Under a robot's hip, a leg bracket is screwed to a turning hub that sits in a ball bearing. This part goes between hub and bracket. It must hold the bearing's inner ring on the hub and keep the bracket clear of the fixed parts. Heights count down from the hub's lower face, which is flush with the bearing.

- Inner ring: 25 mm bore, 27 mm outside. The outer ring stands still and mustn't be touched.
- A fixed retaining plate surrounds this part. It has a 30 mm opening, is 2 mm thick from height 0, and its screw heads are flush.
- The leg bracket is flat and sweeps across under that plate.
- Four M2 screws on a 15 mm circle clamp bracket, this part and hub together. They end in the tapped disc horn of the servo, which lies inside the hub and has no centre screw here.
- The joint carries 22 N and about 1 N m of tipping.
- Two pieces a year.

Thickness decides this part. The retaining plate is 2 mm thick, and the bracket must pass below it, so I take 2.5 mm sheet and get 0.5 mm of air. More would only lengthen the leg and the screws.

A diameter of 27 mm covers the inner ring to its edge. It leaves the outer ring free and stays 1.5 mm off the plate's opening.

With both faces flat and parallel as rolled, a laser-cut disc of aluminium 5052-H32 needs no further work on its thickness. It has four 2.4 mm holes for the clamping screws, on the circle of the horn above. The 6.5 mm opening in the middle comes with the pattern that the robot's horn brackets share, where it gives room for a centre screw. This horn has none, so the opening does no work here, and no harm.

CAD program (CadQuery, mm):

```python
"""Yaw cap. Between hub and leg bracket: the horn's screws clamp the inner ring with it. Z counts down from the hub's lower face"""

import math
import cadquery as cq

M2_CLEAR = 2.4
HORN_CIRCLE = 15
HORN_SCREW_ROOM = 6.5  # the shared pattern's middle hole; the horn of this joint has no centre screw
YAW_INNER_D = 27
YAW_CAP = 2.5


def horn_holes(u=0, v=0):
    half = HORN_CIRCLE / 2 * math.sqrt(0.5)
    return [(u + a * half, v + b * half) for a in (-1, 1) for b in (-1, 1)]


def horn_seat(thick, u=0, v=0):
    """Mates with a 20 mm disc horn: four M2 on a 15 mm circle, and room for a centre screw where the horn has one."""
    screws = cq.Workplane("XY").pushPoints(horn_holes(u, v)).circle(M2_CLEAR / 2).extrude(thick)
    middle = cq.Workplane("XY").center(u, v).circle(HORN_SCREW_ROOM / 2).extrude(thick)
    return screws.union(middle)


cap = cq.Workplane("XY").circle(YAW_INNER_D / 2).extrude(YAW_CAP).cut(horn_seat(YAW_CAP))

result = cap
```
